- End fitting that joins a robot's upper-arm tube to a joint housing.
- Datum: the housing's seat, z = 0.
- Housing: recess Ø110, 6 mm deep; M4 threads on Ø97 at 22.5° spacing, none at 0° and 180°. A radial M3 × 10 screw enters at 0°, z = 3, its head seated 59.2 mm from the axis.
- Tube: Ø86 outside, Ø78 bore for 36 mm, end face at z = 7. It has two Ø4 reamed holes at 90° and 270°, at z = 17, which set the angle between the arm's two ends.
- Wires leave the housing up to 28 mm from the axis and go on through the tube.
- Load: up to 204 Nm, as bending or about the tube's axis.
- Indoor use, splash and dust.
- 6,000 a year.

The tube has to come out straight and at the right angle, and the ring does both. Its Ø109.92 flange centres in the housing. A 35 mm spigot enters the tube with 0.06 mm a side for glue.

The glue is lightly loaded. About the tube's axis, 204 Nm at 39 mm radius is 5.2 kN, on about 8,300 mm², or 0.6 N/mm². As bending, the same 204 Nm pulls along the tube on one side and pushes on the other, which doubles the peak shear to 1.3 N/mm². Two cross holes of Ø3.97 grip 4 mm dowels. They set the angle while the glue cures and back it up afterwards.

The flange is 7 mm thick, with fourteen Ø4.5 holes. They lie outside the tube, so their screws can still be reached with the tube in place. A radial M3 thread takes the locating screw.

Hollow 6061-T6 bar is turned, then drilled and reamed. The Ø70 bore leaves the spigot a wall of nearly 4 mm and clears the wires; its edges are chamfered 1 mm.

CAD program (build123d, mm):

```python
"""Upper ring."""

from math import cos, radians, sin
from types import SimpleNamespace
from build123d import *

SHOULDER_OFFSET = 140.5
WRIST_OFFSET = 102.5
PITCH = {2: 0.4, 2.5: 0.45, 3: 0.5, 4: 0.7, 6: 1, 8: 1.25, 10: 1.5}
CLEARANCE = {2: 2.4, 2.5: 2.9, 3: 3.4, 4: 4.5, 6: 6.6}
COUPLING_PLAY = 0.08
GLUE_GAP = 0.06
BEARING_PRESS = 0.01
PRESS = 0.03
LEAD = 0.4
LARGE = SimpleNamespace(
    name="Large", barrel_d=121, port_d=117, mouth_d=119, blend=5, rim=70, span=SHOULDER_OFFSET,
    nose=-60.5, cuff=30, ring_d=118, band=4.5, seam=44.5, slant=17, top=81, bead=9, cap_wall=2.4, cap_roof=3.4,
    recess=6, pilot_d=110, lip_d=115, coupling_r=48.5, coupling_places=16, twist=10, locator=3, locator_length=10,
    flange=7, bolt=4, bolt_length=16, port_bolt_length=14, washer=(9, 0.8),  # at 3 Nm a screw, friction holds 380 Nm
    wall=3.2, web=5, sleeve=3.5, ribs=12, port_rib=4, port_rings=(15, 17.5, 40, 43, 54), window=(15, 28),
    gear_d=110, gear_seat=-31.5, brim=3.5, roller_width=24, spline_d=85, teeth=8, spline_pilot_d=64, flex_d=63, brim_seal_d=93,
    gear_bolt_r=51, gear_bolt_length=35, output_bolt_r=38.5, output_bolts=16, output_bolt_length=20,
    cam_web=4, cam_pilot=5, cam_screw=(2.5, 8), cam_screws=6, cam_seal=(28, 35, 4),
    stator_d=85, stator_bore=52, stack=(-17, 9), end_turns=6, rotor_seat_d=28, shaft_bore=16,
    bearing="6805", journal_d=25, bearing_d=37, bearing_width=7, inner_ring_d=28.8, front_seat=-32, stop_ring=(38, 1.5), shim=(30, 36.8), preload=100,
    tube_d=14, tube_bore=9, tube_hub_d=30, tube_neck=(15, 13), way_d=8, neck_d=15, bundle_d=3.5,
    tail=SimpleNamespace(bearing="6701", journal_d=12, bearing_d=18, bearing_width=4, inner_ring_d=13.9), boss_d=26,
    hub_d=30, hub_clip=(28.6, 1.5), lining=(31, 45), star_thick=1.5,
    disc=(45, 30.5, 0.5, 0.95), disc_travel=0.6,  # 125 N on two linings of friction 0.35 hold 170 Nm at the joint; forced against the gear's losses it slips at 245
    deck=36, plate=6, spigot=4, carrier_d=112, carrier_screws=(75, 165, 195, 285), carrier_screw_length=12,
    pin_r=33, pin_d=6, solenoid=(16, 16, 10), encoder_d=40, spacer_r=37,
    standoff_r=51.5, standoffs=(45, 135, 225, 315), standoff_length=40, board_d=108,
    terminal_room=19, terminal_r=36, motor_plug_room=20, motor_notch=5, encoder_sockets=(120, 240),
    loop=(270, 22, 15.5), bus_wire="AWG18", bus_amps=8, motor_wire="AWG16", motor_amps=14,
    rated=130, peak=204, speed=223,
)
SMALL = SimpleNamespace(
    name="Small", barrel_d=76, port_d=74, mouth_d=76, blend=4, rim=48, span=WRIST_OFFSET,
    nose=-43.5, cuff=20, ring_d=75.5, band=5, seam=32.5, slant=15, top=62, bead=5, cap_wall=2, cap_roof=2.8,
    recess=5, pilot_d=70, lip_d=73, coupling_r=30, coupling_places=12, twist=12, locator=2.5, locator_length=8,
    flange=6.5, bolt=3, bolt_length=14, port_bolt_length=14, washer=(7, 0.6),  # at 1.3 Nm a screw, friction holds 97 Nm
    wall=2.7, web=4, sleeve=3, ribs=8, port_rib=5.5, port_rings=(10, 12, 23, 25, 34), window=(11, 22),
    gear_d=70, gear_seat=-26.5, brim=2.5, roller_width=14, spline_d=50, teeth=6.5, spline_pilot_d=36, flex_d=35.5, brim_seal_d=54,
    gear_bolt_r=32, gear_bolt_length=22, output_bolt_r=22, output_bolts=8, output_bolt_length=18,
    cam_web=3, cam_pilot=4, cam_screw=(2, 6), cam_screws=4, cam_seal=(20, 26, 4),
    stator_d=50, stator_bore=31, stack=(-15, 1), end_turns=4, rotor_seat_d=19, shaft_bore=10,
    bearing="6803", journal_d=17, bearing_d=26, bearing_width=5, inner_ring_d=19.9, front_seat=-26, stop_ring=(26.8, 1.2), shim=(20, 25.8), preload=60,
    tube_d=9, tube_bore=6.2, tube_hub_d=26, tube_neck=(12, 7.5), way_d=6.2, neck_d=13, bundle_d=2.8,
    tail=SimpleNamespace(bearing="MR148", journal_d=8, bearing_d=14, bearing_width=4, inner_ring_d=9.9), boss_d=18,
    hub_d=22, hub_clip=(21, 1.2), lining=(23, 31), star_thick=1,
    disc=(31, 22.4, 0.3, 0.6), disc_travel=0.4,  # 42 N hold 41 Nm at the joint; forced, it slips at 61
    deck=22, plate=5, spigot=3, carrier_d=68.5, carrier_screws=(22.5, 157.5, 202.5, 337.5), carrier_screw_length=10,
    pin_r=20.5, pin_d=3, solenoid=(11, 14, 6), encoder_d=26, spacer_r=21,
    standoff_r=30.5, standoffs=(60, 180, 300), standoff_length=35, board_d=66,
    terminal_room=13.5, terminal_r=23, motor_plug_room=10, motor_notch=2, encoder_sockets=(136, 256),
    loop=(240, 14, 11.5), bus_wire="AWG22", bus_amps=4, motor_wire="AWG22", motor_amps=3,
    rated=14, peak=34, speed=237,
)
LIP_LAP = 1
LOCATOR_FLAT = 0.3
SHAFT_SEAL = 5
ROTOR_SPRING, TAIL_SPRING, SPRING_SHIM = (2, 0.4), (0.8, 0.2), 0.5  # the wave springs' room and strip
BEARING_PLATE = 1.5
BEARING_PROUD = 0.2
HUB_STEP = 0.5
END_STEP = 0.1
LINING = 1
BRAKE_FLANGE = 1.2
BRAKE_GAP = 0.8
SPACER_LENGTH = 18
RING_HEIGHT = 4
RING_DRAW = 0.4
RING_HUB = 3.5
MOTOR_RING = 2
OUTPUT_RING = 7
TAIL_SEAT = OUTPUT_RING + RING_HEIGHT + RING_HUB
BRIDGE_WALL = 3
READER = (8, 18, 3)
READER_GAP = 0.5
for size in (LARGE, SMALL):
    size.seat = size.rim - size.recess  # barrel axis to the port's seat
    size.face = size.seat - size.span  # z of the output flange's face
    size.lip = size.nose - size.band - LIP_LAP
    size.washer_seat = size.flange - size.washer[1]
    size.keyhole_d = size.washer[0] + 0.6
    size.roller_face = size.gear_seat - size.brim - size.roller_width
    size.spline_face = size.face + size.flange
    size.cam_face = size.roller_face - size.teeth
    size.shaft_end = size.cam_face + size.cam_web
    size.shaft_top = size.deck + MOTOR_RING - RING_DRAW
    size.end_d = size.journal_d - END_STEP  # the lip seal's track, within h11 of DIN 3760
    size.hub_seat_d = size.journal_d + HUB_STEP
    size.end_screw_r = (size.end_d + size.shaft_bore) / 4
    size.stop_face = size.front_seat - ROTOR_SPRING[0] - SPRING_SHIM
    size.seal_seat = size.stop_face - size.stop_ring[1] - SHAFT_SEAL
    size.hub_end = size.seal_seat - 0.5
    size.sleeve_top = size.deck - size.plate
    size.rear_seat = size.sleeve_top - size.spigot - BEARING_PROUD
    size.plate_face = size.rear_seat - BEARING_PLATE
    size.plate_screw_r = size.bearing_d / 2 + 2.5
    size.ledge_d = size.bearing_d - 3  # what bears on an outer ring ends here
    size.rotor = (size.stack[0] - 1, size.stack[1] + 1)
    size.board = size.deck + BRIDGE_WALL + SPACER_LENGTH
    size.carrier_screw_r = size.gear_bolt_r - 1
    size.channel_r = (size.stator_d / 2 + size.sleeve + size.barrel_d / 2 - size.wall) / 2
    size.post_r = size.stator_d / 2 - 2.5
    size.hub_screw_r = size.tube_hub_d / 2 - 3.7
    size.deck_spigot_d = size.encoder_d + 2 * READER_GAP
    size.reader_r = (size.deck_spigot_d + READER[0]) / 2
    size.bush_length = size.tail.journal_d / 2
    size.tail_floor = TAIL_SEAT + size.tail.bearing_width + TAIL_SPRING[0]
    size.bridge_top = size.tail_floor + size.bush_length
    size.hub_height = size.cam_face - 0.5 - size.face
    size.seal_floor = size.hub_height - size.cam_seal[2]
    size.locator_seat = size.port_d / 2 - LOCATOR_FLAT  # on base, elbow and tool ring
    size.mouth_seat = size.mouth_d / 2 - LOCATOR_FLAT  # on a housing
    size.counterbore = (1.5 * size.bolt + 1.5, size.bolt + 0.5)
    size.ground_d = size.journal_d + BEARING_PRESS
    size.tube_seat_d = size.tail.journal_d + BEARING_PRESS / 2
    size.bush_seat_d = size.tube_seat_d - PRESS
    size.flats = size.hub_d - 2
    size.brake_face = size.plate_face - BRAKE_GAP - BRAKE_FLANGE
    size.star = size.brake_face - LINING - size.star_thick
    size.brake_plate = size.star - LINING - size.star_thick
    size.clip_seat = size.brake_plate - size.disc[2] - size.disc[3] + size.disc_travel
    size.star_bore = size.hub_d + 0.3
UPPER_D, UPPER_BORE = 86, 78
UPPER_LAP, UPPER_RING_BORE = 35, 70
TUBE_DOWEL, TUBE_DOWEL_AT = (4, 8), 10  # from the tube's end
DOWN = (Align.CENTER, Align.CENTER, Align.MAX)


def polar(r, angles, z=0):
    return [(r * cos(radians(a)), r * sin(radians(a)), z) for a in angles]


def circle(r, angles, z, turn=Pos()):
    return [Rot(0, 0, a) * Pos(r, 0, z) * turn for a in angles]


def coupling_angles(s):
    """Two places of the circle stay empty: at the wire window and opposite it."""
    return [k * 360 / s.coupling_places for k in range(s.coupling_places) if k % (s.coupling_places // 2)]


def half_section(points):
    """The (r, z) outline of a round piece, ready to revolve."""
    with BuildSketch(Plane.XZ) as section:
        Polygon(*points, align=None)
    return section.sketch


def hole(d, depth):
    Cylinder(d / 2, depth, align=DOWN, mode=Mode.SUBTRACT)


def tapped(d, depth):
    """A blind thread, with the tap drill two pitches deeper."""
    hole(d, depth)
    hole(d - PITCH[d], depth + 2 * PITCH[d])


def thread_depth(d, engaged):
    return engaged + 2 * PITCH[d]


def locator_place(s, flat=None):
    """Where the radial locating screw's hole starts, from the coupling's seat. In this housing the screw's head sits 1 mm farther out."""
    return Pos(flat or s.locator_seat, 0, s.recess / 2) * Rot(0, 90, 0)


def tube_dowels(*levels):
    """On the upper tube's skin, z outward. Two at each end set the angle between the arm's two ends and back the glue up."""
    return [place for z in levels for place in circle(UPPER_D / 2, (90, 270), z, Rot(0, 90, 0))]


def upper_ring_outline():
    r, spigot, bore, top = (LARGE.pilot_d - COUPLING_PLAY) / 2, UPPER_BORE / 2 - GLUE_GAP, UPPER_RING_BORE / 2, LARGE.flange + UPPER_LAP
    return [(bore + 1, 0), (r - LEAD, 0), (r, LEAD), (r, LARGE.flange - LEAD), (r - LEAD, LARGE.flange), (spigot, LARGE.flange), (spigot, top - 1),
            (spigot - 1, top), (bore + 1, top), (bore, top - 1), (bore, 1)]


LARGE.runs = dict(motor=70, thermistor=70, brake=36, encoder=37, tube_power=50, tube_can=80, tied_power=28, tied_can=36)
SMALL.runs = dict(motor=55, thermistor=65, brake=32, encoder=30, tube_power=28, tube_can=45, port_power=35, port_can=51, tied_power=22, tied_can=39)

with BuildPart() as part:
    revolve(half_section(upper_ring_outline()), Axis.Z)
    with Locations(*polar(LARGE.coupling_r, coupling_angles(LARGE), LARGE.flange)):
        hole(CLEARANCE[LARGE.bolt], LARGE.flange)
    with Locations(*tube_dowels(LARGE.flange + TUBE_DOWEL_AT)):
        hole(TUBE_DOWEL[0] - PRESS, TUBE_DOWEL[1] + 1)
    with Locations(locator_place(LARGE)):
        tapped(LARGE.locator, thread_depth(LARGE.locator, LARGE.locator_length))

result = part.part
```
